The cooling fins of a drone's speed controller face outward when the arm is folded, where hands, posts and the pickup's side can strike them. A guard is needed over them.

- Datum: the middle of the case's rim; "out" is the way the fins point.
- The case is 88 mm wide at the rim, and each side leans in by 1.5° going out.
- Fin tips lie 45 mm out. Their corners are cut off at 45°, starting about 37 mm out.
- One M4 thread in each side of the case, 27 mm from the middle along the case and 12 mm out, square to the side.
- The joint at the rim must stay accessible.
- Air must still reach the fins, which stand along 165 mm of case.
- Sun, chemicals, and a case too hot to touch after a flight.
- 8,000 a year.

A knock should flex the guard and not dent it into the fins, so I mould a cage in glass-filled nylon, PA6-GF30. Folded aluminium would stay bent after the first blow.

It spans all 165 mm of fins with six bands 3.5 mm thick. At the top they are 12 mm wide and 19 mm apart, and two bars join them there, so most of the fins stays open to the air. A single band 40 mm wide would leave about 35 mm of fins on one side of it and 90 mm on the other bare to a post or a hand. The legs follow the case's 1.5° sides, then turn inward along the cut corners of the fins. The inside of the top lies 49.5 mm out, which leaves 4.5 mm over the tips for a band to give.

The feet with screws stop 6 mm short of the rim and leave its joint free. The others stop 13 mm short, since on the rear arms an atomiser's stalk stands against the case's side at the hinge end and reaches 10.5 mm out from the rim. It clears the nearest foot by 2.4 mm. Both ends are alike, so the guard fits either way round. The edges narrow by 1° a side toward the top, so the piece leaves the mould in one straight pull. The four 4.5 mm screw holes lie across that pull. Drilling them in a jig is simpler than two slides in the mould.

Two M4 screws hold each side, 93 mm apart, through the second and fifth bands. With one a side, both would share one axis, and only friction would keep the guard from swinging along the case: with about 1,000 N in each screw, 2 × 1,000 N × 0.2 × 4 mm = 1.6 N m, which a push of 40 N along the top, 41 mm from the screws, overcomes. With two, that push loads the screws at each end with only 40 N × 41 mm / 93 mm = 18 N, and the guard can't swing. The case has one thread a side, so I ask its designer for two in its place, 46.5 mm each way from the middle and 12 mm out, each in a boss like the present one.

The bands cover about 73 mm of fins, where the single band would cover 40 mm, so the controller's temperature must be measured in hover with the cage on. Fingers still pass between the bands, so a hot-surface mark, ISO 7010 W017, is printed 12 mm high on the flat of each bar, in a two-part ink chosen for sun and chemicals.

The part in CadQuery (millimetres):

```python
"""Controller guard. The middle of the case's rim lies at (-174, -40, 0); x runs along the case, and out is -y."""

import math
import cadquery as cq

BOTH = (1, -1)


def sin(degrees):
    return math.sin(math.radians(degrees))


def cos(degrees):
    return math.cos(math.radians(degrees))


def tan(degrees):
    return math.tan(math.radians(degrees))


ESC_HALF = 44
ESC_RIM = -40
ESC_FIN_TIP = -85
ESC_MID = -174
GUARD_LENGTH, GUARD_OUT, GUARD_SCREW_Y = 169, -93, -52
GUARD_PITCH, GUARD_GAP, GUARD_BAR = 31, 19, (20, 36)  # of the bands at the top; a bar on each side joins them, and its flat takes the hot-surface mark
GUARD_BANDS = [ESC_MID + k * GUARD_PITCH for k in (-2.5, -1.5, -0.5, 0.5, 1.5, 2.5)]
GUARD_SCREWED = GUARD_BANDS[1], GUARD_BANDS[4]
GUARD_FEET = -46, -53  # where the screwed bands end, and the others, clear of an atomiser's stalk
CLEAR = {2.5: 2.9, 3: 3.4, 4: 4.5, 5: 5.5, 6: 6.6, 8: 9, 10: 11}

ESC_DRAFT = 1.5


def guard_screw(x, up):
    """Where a screw of the guard enters the case's drafted side, and the way out."""
    way = cq.Vector(0, -sin(ESC_DRAFT), up * cos(ESC_DRAFT))
    return cq.Vector(x, GUARD_SCREW_Y, up * (ESC_HALF - (ESC_RIM - GUARD_SCREW_Y) * tan(ESC_DRAFT))), way


GUARD_T = 3.5


def guard_band(t):
    side, bend = ESC_HALF + t, ESC_FIN_TIP + 6 - 0.4 * t
    half = [(ESC_RIM, side), (bend, side - (ESC_RIM - bend) * tan(ESC_DRAFT)), (GUARD_OUT + GUARD_T - t, 32 + 0.4 * t)]
    return [*half, *((y, -z) for y, z in reversed(half))]


def guard_moulding():
    """Six bands, joined by two bars along the top."""
    (inner, outer), half = GUARD_BAR, GUARD_PITCH / 2
    spans = (-60, -outer), (-inner, inner), (outer, 60)

    band = (
        cq.Workplane("YZ", origin=(ESC_MID, 0, 0))
        .polyline([*guard_band(GUARD_T), *reversed(guard_band(0))])
        .close()
        .extrude(GUARD_LENGTH, both=True)
    )
    ends = (
        cq.Workplane("XZ", origin=(ESC_MID, GUARD_FEET[0], 0))
        .rect(GUARD_LENGTH, 120)
        .extrude(GUARD_FEET[0] - (GUARD_OUT - 1), taper=1)
    )
    body = band.intersect(ends)

    for low, high in spans:
        windows = (
            cq.Sketch()
            .push([((low + high) / 2, x + half) for x in GUARD_BANDS[:-1]])
            .rect(high - low, GUARD_GAP)
            .reset()
            .vertices()
            .fillet(3)
            .reset()
        )
        body = body.cut(
            cq.Workplane("ZX", origin=(0, GUARD_OUT - 1, 0))
            .placeSketch(windows)
            .extrude(ESC_RIM - (GUARD_OUT - 1), taper=1)
        )

    feet = (
        cq.Workplane("XZ", origin=(0, ESC_RIM, 0))
        .pushPoints([(x, 0) for x in GUARD_BANDS if x not in GUARD_SCREWED])
        .rect(GUARD_PITCH, 120)
        .extrude(ESC_RIM - GUARD_FEET[1])
    )
    return body.cut(feet)


def make_controller_guard():
    guard = guard_moulding()
    for x in GUARD_SCREWED:
        for up in BOTH:
            at, way = guard_screw(x, up)
            guard = guard.cut(
                cq.Workplane(cq.Plane(origin=at, xDir=(1, 0, 0), normal=way))
                .workplane(offset=-0.5)
                .circle(CLEAR[4] / 2)
                .extrude(GUARD_T + 1)
            )
    return guard


result = make_controller_guard()
```
